For delivery, a 50 t cart is lifted empty at four points, two on each side. At each point a 65 mm pin passes through two of these parts, which stand 80 mm apart with the sling between them.

- It stands on the outer face of an upright web, between two flanges 495 mm apart. Both flanges reach 100 mm out from the web.
- The pin's axis lies 70 mm out from the web and 250 mm above the lower flange.
- The sling leaves upward, leaning 15° outward to clear the upper flange.
- Two diagonal points may carry everything: 50 t × 9.81 / 4 = 123 kN upright on each part.
- It may stand at most 60 mm past the flange edges, where people walk by.
- It stays on the cart for life, indoors.
- 48 a year.

A thick plate set upright between the flanges carries the pull straight into web and flanges. It is flame-cut from 50 mm S355 and welded on three sides; at this thickness no separate boss is needed round the hole.

The 70 mm hole passes a 65 mm pin easily. Leaning 15°, the sling pulls with 127 kN, so the bearing pressure is 127,000 / (65 × 50) = 39 MPa. At the web, the upright pull of 123 kN at 85 mm gives 10.5 kN m, and the outward pull of 33 kN, 147.5 mm below mid-height, adds 4.9 kN m. On a section 50 × 495 mm the two make about 8 MPa, or 9 MPa with the outward pull's own tension.

The plate reaches 155 mm from the web, which leaves 35 mm of steel outside the hole. The sling's outward pull of 33 kN shears two such strips: 33,000 / (2 × 35 × 50) = 9 MPa. The plate ends 55 mm past the flanges, which leaves 5 mm of the 60 mm allowed for errors of flame-cutting and welding. A 55 mm chamfer starts at the upper flange's edge and removes the corner that would stand out there.

The hole departs from the place that the brief gives the pin, because there the sling would not clear the upper flange. With the axis 70 mm from the web and 250 mm above the lower flange, the sling's centre line would pass 245 × sin 15° − 30 × cos 15° = 34 mm from the upper flange's lower edge. Half the pin takes 32.5 mm of that, so a loop round the pin would be drawn over the edge under load. The pin's axis therefore lies 85 mm from the web and 100 mm above the lower flange. That leaves 395 × sin 15° − 15 × cos 15° − 32.5 = 55 mm for the sling's thickness at the flange, 52 mm between pin and web, and 67 mm under the pin. The lead engineer is asked to correct the pin's place in the brief before the plates are cut.

CAD program (OpenSCAD, mm):

```openscad
// Lifting lug, drawn lying flat: x runs out from the web, y up from the lower flange.
// LUG_HOLE_Z counts from the cart's zero, 85 mm below that flange's upper face.

$fn = 96;

RAIL_TOP = 25;
CLEARANCE = 40;
BOTTOM_T = 20;
WEB_H = 495;
BOTTOM_Z = RAIL_TOP + CLEARANCE;
WEB_Z = BOTTOM_Z + BOTTOM_T;
LUG_T = 50;
LUG_OUT = 155;
LUG_CHAMFER = 55;
// low and far out, so that the sling clears the upper flange
LUG_HOLE_D = 70;
LUG_HOLE_X = 85;
LUG_HOLE_Z = 185;

module lifting_lug() {
    linear_extrude(LUG_T)
        difference() {
            polygon([
                [0, 0],
                [LUG_OUT, 0],
                [LUG_OUT, WEB_H - LUG_CHAMFER],
                [LUG_OUT - LUG_CHAMFER, WEB_H],
                [0, WEB_H]
            ]);
            translate([LUG_HOLE_X, LUG_HOLE_Z - WEB_Z])
                circle(d = LUG_HOLE_D);
        }
}

lifting_lug();
```
